We need 300 a year of the lower cover for the drive pod of a bedside therapy machine, which gets wiped with disinfectant and dripped on. Measured from the output axis along the pod (x), across it (y) and from the seam (z), the upper cover's outline is round at 33 mm radius about the axis, 64 mm wide and ends at x = 124 in 8 mm corners, with a lip 2.2 mm deep set 1.5 mm inside its skin and a boss for a 2.9 mm tapping screw at (112, -18) that ends on the seam; inside, the gear housing has M3 side threads at x = 15, y = ±29.2, z = -8, and the lowest screw heads reach z = -32.3. An 8 mm cable grommet neck leaves the flat end on the seam at y = -6, an 8 mm push button snaps in at each side, 112 degrees round from the x direction at z = -11, and the bed limits the depth to 40 mm.

The cover is a thin, closed tray with a lapped seam and repeated fits, which suits injection moulding. PC-ABS is tough enough for knocks; its resistance to the hirer's disinfectant is to be tested.

Walls are 2.5 mm. The tray is 36 mm deep, 37 at the round end, which clears the screw heads by over 1 mm. Sides have 1 degree of draft. The flat end has 3, because the mould shuts off there at the cable's notch.

The rim is cut back inside to 1.35 mm, so it overlaps the upper lip with 0.15 mm of play and drips find no straight way in. The tapping screw goes up a deep well, so a short screw reaches the boss.

Holes for side screws and buttons would need slides in the mould. They are drilled in a jig, which is cheaper at this volume.

The model, in FreeCAD:

```python
"""Lower shell."""

import FreeCAD as App
import Part
from FreeCAD import Vector
from math import cos, radians, sin, sqrt, tan

CLEAR = {3: 3.4, 4: 4.5, 5: 5.5}  # ISO 273 medium
SIDES = (-1, 1)  # near, far


def polar(radius, angle):
    return radius * cos(radians(angle)), radius * sin(radians(angle))


SHELL_WALL, SHELL_DRAFT, END_DRAFT = 2.5, 1, 3  # the mould shuts off on the end wall, at the cable's notch
BARREL_R, POD_HALF, POD_END, POD_CORNER = 33, 32, 124, 8
POD_DEEP, BARREL_DEEP, POD_EDGE = 36, 37, 5
LIP_HIGH, LIP_INSET, LIP_PLAY = 2.2, 1.5, 0.15
BOSS_AT = (112, -18)
WELL_D = 6.4
BUSH_Y = -6
BUSH_NECK = 8
JOG_ANGLE = 112
JOG_Z = -11
JOG_D = 8
SIDE_SCREW_X, SIDE_SCREW_Z = 15, -8
SIDE_SKIN = POD_HALF + SIDE_SCREW_Z * tan(radians(SHELL_DRAFT))
JOG_SKIN = BARREL_R + JOG_Z * tan(radians(SHELL_DRAFT))
SIDE_HOLES = [(Vector(SIDE_SCREW_X, s * SIDE_SKIN, SIDE_SCREW_Z), Vector(0, -s, 0), CLEAR[3], SHELL_WALL + 1) for s in SIDES]
JOG_HOLES = [(Vector(*polar(JOG_SKIN, s * JOG_ANGLE), JOG_Z), Vector(*polar(-1, s * JOG_ANGLE), 0), JOG_D, SHELL_WALL + 1) for s in SIDES]


def bore_shape(at, along, d, depth):
    return Part.makeCylinder(d / 2, depth + 1, at - along, along)


def slab(d, at, z0, z1, taper=0):
    """A round slab from z0 up to z1, d wide at z0."""
    base, height = Vector(*at, z0), z1 - z0
    if taper:
        return Part.makeCone(d / 2, d / 2 - height * tan(radians(taper)), height, base)
    return Part.makeCylinder(d / 2, height, base)


def oblong(x, half, corner, z):
    """A wire from x = 0 to x, with its two far corners rounded."""
    mid = corner * (1 - sqrt(0.5))
    a, b = Vector(0, -half, z), Vector(x - corner, -half, z)
    c, d = Vector(x, corner - half, z), Vector(x, half - corner, z)
    e, f = Vector(x - corner, half, z), Vector(0, half, z)
    return Part.Wire([
        Part.makeLine(a, b),
        Part.Arc(b, Vector(x - mid, mid - half, z), c).toShape(),
        Part.makeLine(c, d),
        Part.Arc(d, Vector(x - mid, half - mid, z), e).toShape(),
        Part.makeLine(e, f),
        Part.makeLine(f, a),
    ])


def pod_plan(inset, depth):
    """The plan of the pod, from this depth up to the seam."""
    barrel = slab(2 * (BARREL_R - inset), (0, 0), -depth, 0)
    outline = oblong(POD_END - inset, POD_HALF - inset, POD_CORNER - inset, -depth)
    return barrel.fuse(Part.Face(outline).extrude(Vector(0, 0, depth))).removeSplitter()


def pod_barrel(inset, height, edge):
    r = BARREL_R - inset
    barrel = Part.makeCone(r + height * tan(radians(SHELL_DRAFT)), r, -height, Vector(0, 0, height))
    return barrel.makeFillet(edge, [e for e in barrel.Edges if abs(e.CenterOfMass.z - height) < 1e-4])


def pod_body(inset, height, half, end, edge):
    """The long part of a shell, from the seam to a face of this half width and end."""
    sections = [oblong(x - inset, y - inset, POD_CORNER - inset, z) for z, x, y in ((0, POD_END, POD_HALF), (height, end, half))]
    body = Part.makeLoft(sections, True, True)
    edges = [e for e in body.Edges if abs(e.CenterOfMass.z - height) < 1e-4 and e.CenterOfMass.x > 1]
    return body.makeFillet(edge, edges)


def lower_form(inset):
    side_lean, end_lean = ((POD_DEEP - inset) * tan(radians(draft)) for draft in (SHELL_DRAFT, END_DRAFT))
    barrel = pod_barrel(inset, inset - BARREL_DEEP, POD_EDGE - inset)
    body = pod_body(inset, inset - POD_DEEP, POD_HALF - side_lean, POD_END - end_lean, POD_EDGE - inset)
    return barrel.fuse(body).removeSplitter()


def screw_well():
    well = slab(WELL_D + 2 * POD_DEEP * tan(radians(0.5)), BOSS_AT, -POD_DEEP, -SHELL_WALL, taper=0.5)
    return well.fuse(slab(3.2, BOSS_AT, -SHELL_WALL, 0))


def bush_seat():
    x = POD_END - 2 * SHELL_WALL
    return Part.makeCylinder(BUSH_NECK / 2, POD_END + 1 - x, Vector(x, BUSH_Y, 0), Vector(1, 0, 0))


drilled = True

part = lower_form(0).cut(lower_form(SHELL_WALL))
part = part.cut(pod_plan(LIP_INSET - LIP_PLAY, LIP_HIGH + 0.3))
part = part.fuse(slab(WELL_D + 4.4, BOSS_AT, 1 - POD_DEEP, 0, taper=0.6)).removeSplitter()
part = part.cut(screw_well())
part = part.cut(bush_seat())
if drilled:
    for hole in SIDE_HOLES + JOG_HOLES:
        part = part.cut(bore_shape(*hole))

result = part.removeSplitter()
Part.show(result)
```
